Finished valve bodies of 60 g slide down a sheet chute into a funnel. Please design the support that holds this chute on its table, for 12 machines a year.

Datum: a point on the table's 155 mm long edge, 50 mm from its +X end, on its top face, with Y pointing out over the edge. The chute falls at 30° toward +Y, and its underside must pass 6 mm above the datum. It is 2 mm stainless sheet, 44 mm wide outside, with a flat floor of 36 mm between its bends. It has two Ø4.5 holes at X ±11, 34 mm up the slope from the datum's edge, and overhangs that edge by 105 mm, measured along the slope.

The table is 12 mm thick, with Ø5.5 holes at X ±11, Y -24. Nothing may stand out past its edge. A hand may press on the chute's free end with 100 N.

A solid wedge gives the slope directly and has nothing to adjust or bend. It is milled on its side from 6061 aluminium, then drilled and tapped in a jig and anodised.

The front is 6 mm high and flush with the table's edge; the top rises at 30° to 30 mm at the back. A width of 38 mm carries the whole flat floor of the chute. The length of 42 mm follows from the chute's threads: they stand square to the slope and so lean backward, and their drillings end 5 mm short of the rear face.

M4 threads in the slope and M5 threads underneath are all blind, 10 mm deep, with about 6 mm of metal between them.

Pressing on the chute's end tips the block about its front edge: 100 × 91 / 24 = 380 N, or 190 N on each M5 screw.

The part in OpenSCAD (millimetres):

```openscad
// Chute block.

$fn = 96;

eps = 0.01;
PITCH = [[3, 0.5], [4, 0.7], [5, 0.8], [6, 1], [8, 1.25], [10, 1.5], [16, 2]];

CHUTE_SLOPE = 30;
CHUTE_BLOCK = [38, 42];
CHUTE_TOE = 6;
CHUTE_BOLTS = [for (x = [-11, 11]) [x, -34]];
CHUTE_BLOCK_BOLTS = [for (x = [-11, 11]) [x, -24]];

width = CHUTE_BLOCK[0];
length = CHUTE_BLOCK[1];

// Holes down into a face at z = 0.
module holes(points, d, depth) {
    for (p = points)
        translate([p[0], p[1], -depth])
            cylinder(d = d, h = depth + eps);
}

module blind_threads(points, m, depth) {
    pitch = lookup(m, PITCH);
    holes(points, m, depth);
    holes(points, m - pitch, depth + 3 * pitch);
}

// The block's top, from its low edge; it falls along +Y
module chute_plane() {
    translate([0, 0, CHUTE_TOE])
        rotate([-CHUTE_SLOPE, 0, 0])
            children();
}

difference() {
    rotate([90, 0, 90])
        linear_extrude(height = width, center = true)
            polygon([
                [-length, 0],
                [0, 0],
                [0, CHUTE_TOE],
                [-length, CHUTE_TOE + length * tan(CHUTE_SLOPE)]
            ]);

    mirror([0, 0, 1])
        blind_threads(CHUTE_BLOCK_BOLTS, 5, 10);

    chute_plane()
        blind_threads(CHUTE_BOLTS, 4, 10);
}
```
